This is the body-side half of the cover round the arm's first link. Datum: the upright base axis, at shoulder height, on the mid-plane of the 12 mm plate that carries the link; x is outward, y up.

The plate has 3.4 mm holes at (−24, −147), (26, −132), (−2, −81) and (48, −19). Tapping screws of 2.9 mm come through them from the other half and reach 9 mm past the plate. The shoulder joint, 71.9 mm across, comes out through your side at (100, 0) and ends 60.5 mm from the mid-plane. The next link turns there, its nearest face at 61 mm. Inside, an 80 mm flange turns with the link about the base axis at y −185 to −193. The fixed plate below lies at y −248.

People may brush against it. 20 a year.

The cover must wrap a leaning link and show no sharp edge, in 20 pieces a year. A printed PA12 shell, painted, gives the free curves without a mould.

It is a half pillow, 60 mm deep from the mid-plane, which leaves 1 mm to the turning link. Walls are about 2.5 mm. The lower end is cut open at y −243, so it sweeps 5 mm above the fixed plate. A 72.8 mm opening lets the shoulder joint through with about 0.45 mm all round.

Four 8 mm bosses run from the plate's face to the outer wall and carry the shell on the plate. Their 2.2 mm bores are 12 mm deep, so the screws bite over 9 mm and don't bottom. Under the shoulder, a 2.5 mm web with an upright rib on its edge continues the outline. People can brush against the web, the rib and the cut lower end, and square edges there would be sharp. So their outer edges are rounded by 1 mm, save along the seam with the other half. That half's designer is asked for the same round on its lower end, so that no corner stands out where the two meet.

The model, in build123d:

```python
"""Inner cowl."""

import math
from types import SimpleNamespace
from build123d import *

def both(*points):
    """The points and their mirror images on the left side."""
    return [(side * p[0], *p[1:]) for p in points for side in (1, -1)]


def polar(r, angle):
    return r * math.cos(math.radians(angle)), r * math.sin(math.radians(angle))


def ring(d, count, start=0):
    """A bolt circle."""
    return [polar(d / 2, start + 360 / count * k) for k in range(count)]


NIP = 0.1  # gap left beside a bearing ring, so that the screws clamp the ring
CLEAR = {2: 2.4, 2.5: 2.9, 3: 3.4, 4: 4.5, 5: 5.5, 6: 6.6, 8: 9}
ARM_PLATE_Z = 588
ARM_PLATE_T = 10
ARM_PLATE_TOP = ARM_PLATE_Z + ARM_PLATE_T
BOARD_T = 1.6
LARGE = SimpleNamespace(
    name="Large", od=72, can=56, flange=80, face=-47, plate=12, rated=20, peak=40, speed=90,
    spline=60, spline_w=6.5, spline_pcd=54, spline_n=12, spline_m=3, spline_screw=12, teeth=43.2, cup_room=46,
    cup_face=-21.4, boss=27.2, boss_t=3.6, boss_bore=11, boss_pcd=19, boss_m=3, boss_screw=12, washer=2, hub=22, hub_l=5, set_screw=(3, 5),
    bearing=(30, 55, 10), rollers=42.1, roller=3.8, bearing_top=-24.5, relief=48, seal=(37, 47), cap_pcd=63,
    stator=50, winding=4, gap_d=35, gap=0.6, rotor_bore=26, slots=18, poles=20, lead_r=21,
    nose=11.6, split=13, seat=16, web=18, stack=23, stack_l=14, can_end=52, keepers=both((33, 0)),
    link_holes=ring(66, 8, 22.5), link_m=3, flange_holes=ring(21, 6), flange_screw=(4, 16), recess=4.5)
SMALL = SimpleNamespace(
    name="Small", od=54, can=44, flange=58, face=-38, plate=8, rated=3, peak=9, speed=120,
    spline=40, spline_w=5, spline_pcd=35, spline_n=6, spline_m=2.5, spline_screw=10, teeth=27.9, cup_room=30,
    cup_face=-17.2, boss=17.5, boss_t=2.4, boss_bore=8, boss_pcd=12.5, boss_m=2, boss_screw=8, washer=1, hub=18, hub_l=4, set_screw=(2, 3),
    bearing=(25, 41, 8), rollers=32.7, roller=3, bearing_top=-19.5, relief=34, seal=(30, 37), cap_pcd=46.5,
    stator=40, winding=3.6, gap_d=25.5, gap=0.4, rotor_bore=17, slots=12, poles=14, lead_r=16.5,
    nose=9, split=10.5, seat=13, web=15.5, stack=20, stack_l=8, can_end=39, keepers=both((24.3, 0)),
    link_holes=ring(49, 6, 30), link_m=2.5, flange_holes=[polar(9.3, a) for a in (60, 120, 240, 300)], flange_screw=(3, 20), recess=0)
SEAL_W = 4
MAGNET_HUB_GRIP = 7
CODE_WHEEL = (20, 0.5, 15, 1.6)  # the rotor is read by light: disc and hub, diameter and height of each
ROTOR_BEARING = (15, 24, 5, 17.9)
PRELOAD_WASHER = (23.5, 19, 0.8)  # a wave washer under the gear-side bearing holds the rotor against the end shield: outside, bore, fitted height; drawn as a plain ring
ROTOR_SEAL, LINER_SEAL = (15, 21, 3), (6, 10, 2)  # they shut the grease in, outside and inside the rotor shaft: bore, outside, width
for size in (LARGE, SMALL):
    size.plug_top = size.spline_w - 0.3
    size.rotor_end = -size.hub_l - LINER_SEAL[2]
    size.washer_seat = size.web - ROTOR_BEARING[2] - PRELOAD_WASHER[2]
    size.rotor_seal = size.washer_seat - ROTOR_SEAL[2] - 0.2
    size.bearing_low = size.bearing_top - size.bearing[2]
    size.cap_face = size.bearing_low - SEAL_W
    size.hub_end = size.bearing_low + 1.2
    size.pilot_end = size.hub_end - NIP
    size.bush = size.pilot_end - size.face - size.recess
    size.middle = size.seat + size.plate / 2
    size.shield_top = size.can_end + 1.5
    size.shield_screws = size.can_end - 3.5
    size.board = size.shield_top + 5
    size.code_wheel = size.board - 4
    size.rotor_top = size.code_wheel + CODE_WHEEL[3] + CODE_WHEEL[1]  # flush with the code wheel, clear of the parts under the board
    size.magnet = size.board + BOARD_T + 1
    size.liner_end = size.magnet + MAGNET_HUB_GRIP
SHOULDER_OUT, SHOULDER_Z = 100, 846
FOOT_T = 10
FOOT_GROOVE = 2
FOOT_Z = ARM_PLATE_TOP + LARGE.seat - LARGE.face
SHOULDER_RISE = SHOULDER_Z - (FOOT_Z + FOOT_T - FOOT_GROOVE)
COWL = [(0, -350, 30), (62, -305, 26), (64, -240, 24), (62, -170, 22), (70, -108, 18), (100, -66, 14), (138, -38, 10), (152, 2, 10),
        (134, 40, 10), (92, 54, 11), (40, 36, 18), (-15, -6, 26), (-60, -70, 30), (-76, -150, 30), (-76, -240, 30), (-66, -305, 30)]  # out from the base axis, up from the shoulder, rounding
COWL_HALF, COWL_GAP, COVER_WALL = 60, 5, 2.5
COWL_WEB, COWL_RIB = [(150, -5), (150, -124, 6), (58, -176), (58, -60), (120, -5)], (7, 5)  # a web under the shoulder, and the upright rib on its edge
COWL_SCREWS = [(-24, 30), (26, 45), (-2, 96), (48, 158)]
COWL_ROUND = 1  # on the outer edges of the web, the rib and the cut lower end, which people can brush against
LOW = (Align.CENTER, Align.CENTER, Align.MIN)


def outline(corners, plane=Plane.XY):
    """A sketch through the corners (x, y); a third number rounds that corner."""
    with BuildSketch(plane) as sketch:
        Polygon(*[c[:2] for c in corners], align=None)
        for x, y, *radius in corners:
            if radius:
                fillet(sketch.vertices().sort_by_distance((x, y, 0))[0], radius[0])
    return sketch.sketch


def frame(origin, z, x=None):
    return Plane(origin, x_dir=x, z_dir=z).location


def pillow(side, wall):
    """Half of the cowl from its middle plane, or with a wall the room in it. x is out from the base axis, y up from the shoulder."""
    points = [Vector(x, y) for x, y, _ in COWL]
    ways = [(points[(k + 1) % len(points)] - points[k - 1]).normalized() for k in range(len(points))]
    wires = []
    for depth, rounding in ((0, 0), (0.25, 0.015), (0.5, 0.08), (0.7, 0.2), (0.85, 0.4), (0.95, 0.68), (1, 1)):
        z = side * (depth * (COWL_HALF - wall) - bool(wall) * (not depth))
        section = [p + Vector(-w.Y, w.X) * (wall * (1 - rounding / 2) + rounding * row[2]) + Vector(0, 0, z) for p, w, row in zip(points, ways, COWL)]
        wires.append(Wire([Edge.make_spline(section, periodic=True, parameters=list(range(len(section) + 1)))]))
    return Solid.make_loft(wires)


def cut_pillow(side, wall, low):
    """The pillow, cut off at the height low and at the seam."""
    with BuildPart() as half:
        add(pillow(side, wall))
        with Locations((0, low, 0)):
            Box(400, 300, 200, align=(Align.CENTER, Align.MAX, Align.CENTER), mode=Mode.SUBTRACT)
        if wall:
            with Locations((0, 0, -5 * side)):
                Box(400, 800, 10, mode=Mode.SUBTRACT)
    return half.part


def rounded_pillow(side, low):
    """The pillow, cut off at the height low; three narrow flats round the outer edge of the cut."""
    rows = [cut_pillow(side, COWL_ROUND - x, low + COWL_ROUND - y) for x, y in [polar(COWL_ROUND, a) for a in (0, 30, 60, 90)]]
    with BuildPart() as half:
        add(rows[0])
        add(Solid.make_loft([row.faces().sort_by(Axis.Y)[0].outer_wire() for row in rows], ruled=True))
    return half.part


def screw_bosses(points, foot, top, screw_side):
    """Bosses from a link plate's face out to a cover's wall: the heads lie sunk in one cover, the threads bite in the other."""
    way = math.copysign(1, top - foot)
    with Locations(*[frame((x, y, foot), (0, 0, way)) for x, y in points]):
        Cylinder(5 if screw_side else 4, abs(top - foot) - 1, align=LOW)
        if screw_side:
            Cylinder(CLEAR[3] / 2, 4, align=LOW, mode=Mode.SUBTRACT)
            with Locations((0, 0, 4)):
                Cylinder(3.2, abs(top - foot), align=LOW, mode=Mode.SUBTRACT)
        else:
            Cylinder(1.1, 12, align=LOW, mode=Mode.SUBTRACT)


side = 1

with BuildPart() as shell:
    (out, top), (_, low, _) = COWL_WEB[:2]
    far = -1 if side > 0 else 0  # the edges farthest from the seam
    extrude(outline(COWL_WEB), COVER_WALL, dir=(0, 0, side))
    fillet(shell.edges().group_by(Axis.Z)[far], COWL_ROUND)
    with BuildSketch():
        with Locations((out - COWL_RIB[0] / 2 + 0.5, (top + low) / 2)):
            RectangleRounded(COWL_RIB[0], top - low + 2, 3)
    extrude(amount=side * COWL_RIB[1])
    fillet(shell.edges().group_by(Axis.Z)[far], COWL_ROUND)
    add(rounded_pillow(side, ARM_PLATE_TOP + COWL_GAP - SHOULDER_Z))
    add(pillow(side, COVER_WALL), mode=Mode.SUBTRACT)
    screw_bosses([(x, y - SHOULDER_RISE) for x, y in COWL_SCREWS], side * LARGE.plate / 2, side * COWL_HALF, side < 0)
    if side > 0:
        with Locations((SHOULDER_OUT, 0, COWL_HALF)):
            Cylinder(LARGE.od / 2 + 0.4, 4 * COVER_WALL, mode=Mode.SUBTRACT)

result = shell.part
```
